Cables for a moving gantry lie in a long tray beside the machine. Three arms carry it from the legs, 300 a year. The difficulty is that the gantry's truck runs between leg and tray.

Measure outward from the leg's flat outer face, and up from the floor.

- Leg: two M8 bolts, one above the other, at z = 752 and 778. The face is flat and free down to z = 600, at least 25 mm either side of the bolts.
- Tray: 90 wide, centred 195 out, underside at z = 734.5, with two M4 screws at 170 and 220 out, in line with the leg's bolts.
- Truck and its wires: they sweep the space from 24 to 140 out, down to z = 679.

The loaded tray puts up to 150 N on one arm. Sparks and dust reach it.

The arm has to dip under the truck and rise again, a shape that a laser cuts from flat sheet at no extra cost. It is 3 mm S235 with two folded flanges, powder coated.

The upright web drops beside the leg, only 20 wide, so the truck's edge passes 4 mm away. It runs outward with its top edge at z = 652, 27 below the truck's wires, then rises from 150 out to the tray. The horizontal part is 42 high.

The leg's bolts are only 26 apart, a poor grip on a moment of 29 N m. The leg flange therefore runs down to z = 610 and bears there, 155 below the bolts' middle, which leaves about 190 N of pull on them. That pull bends the narrow web at z = 652 with 190 N × 113 mm = 21 N m, about 70 MPa.

The second flange, 90 × 40, is the tray's seat.

The part in build123d (millimetres):

```python
"""Tray arm. Reaches from a leg's bolts on x = 0, under the rail and its truck, up to the tray."""

from build123d import *

RIGHT, BACK, UP = Vector(1, 0, 0), Vector(0, 1, 0), Vector(0, 0, 1)
LEFT, FRONT, DOWN = -RIGHT, -BACK, -UP
SIDES = (-1, 1)
STRIP = 3  # the sheet's thickness, and the inside radius of its bends
CLEAR = {3: 3.4, 4: 4.5, 5: 5.5, 6: 6.6, 8: 9, 10: 11}  # ISO 273 medium clearance holes
FRAME_W = 1820
HALF_W = FRAME_W / 2
BOLT_Z = (752, 778)
TRAY_W = 90
Y_TRAY_X = -1105
Y_TRAY_Z = 734.5
TRAY_SCREW = 25
ARM_Z, ARM_UNDER_Z, ARM_TOP_Z, ARM_NECK, ARM_FLANGE, ARM_BACK = 610, 652, 792, 20, 40, 22


def at(point, way=UP, x=None):
    """A place whose z points along way."""
    way = Vector(way)
    return Location(Plane(Vector(point), x_dir=x or (RIGHT if abs(way.Z) > 0.9 else UP.cross(way)), z_dir=way))


def facing(way, points):
    """Places for holes and fasteners on a face that looks along way."""
    return [at(point, way) for point in points]


def outline(corners):
    """A flat shape through corners (x, y) or (x, y, radius)."""
    with BuildSketch() as shape:
        Polygon(*[c[:2] for c in corners], align=None)
        for x, y, radius in [c for c in corners if len(c) == 3]:
            fillet(shape.vertices().sort_by_distance((x, y, 0))[0], radius)
    return shape.sketch


def fold(start, end, back, up, t, r, high):
    """A square bend and its flange. start to end is the sharp outside corner; the sheet lies toward back and ends r + t short of it."""
    start, end = Vector(start), Vector(end)
    with BuildPart() as flange:
        with BuildSketch(Plane(start, x_dir=back, z_dir=back.cross(up))):
            with Locations((r + t, r + t)):
                Circle(r + t)
                Circle(r, mode=Mode.SUBTRACT)
            Rectangle(r + t, r + t, align=Align.MIN, mode=Mode.INTERSECT)
            if high > r + t:
                with Locations((0, r + t)):
                    Rectangle(t, high - r - t, align=Align.MIN)
        extrude(amount=(end - start).length, dir=(end - start).normalized())
    return flange.part


bend, middle = 2 * STRIP, Y_TRAY_X + HALF_W
outer, inner = middle - TRAY_W / 2, middle + TRAY_W / 2
with BuildPart() as arm:
    with BuildSketch(Plane.XZ.offset(-ARM_BACK)):
        add(outline([(-bend, ARM_Z), (-bend, ARM_TOP_Z), (-ARM_NECK, ARM_TOP_Z, 4), (-ARM_NECK, ARM_UNDER_Z, 8), (inner, ARM_UNDER_Z, 8),
                     (inner, Y_TRAY_Z - bend), (outer, Y_TRAY_Z - bend), (outer, ARM_UNDER_Z, 20), (middle, ARM_Z, 20)]))
    extrude(amount=STRIP)
    add(fold((0, ARM_BACK, ARM_Z), (0, ARM_BACK, ARM_TOP_Z), LEFT, FRONT, STRIP, STRIP, ARM_FLANGE))
    add(fold((outer, ARM_BACK, Y_TRAY_Z), (inner, ARM_BACK, Y_TRAY_Z), DOWN, FRONT, STRIP, STRIP, ARM_FLANGE))
    with Locations(*facing(RIGHT, [(0, 0, z) for z in BOLT_Z])):
        Hole(CLEAR[8] / 2, STRIP)
    with Locations(*[(middle + s * TRAY_SCREW, 0, Y_TRAY_Z) for s in SIDES]):
        Hole(CLEAR[4] / 2, STRIP)

result = arm.part
```
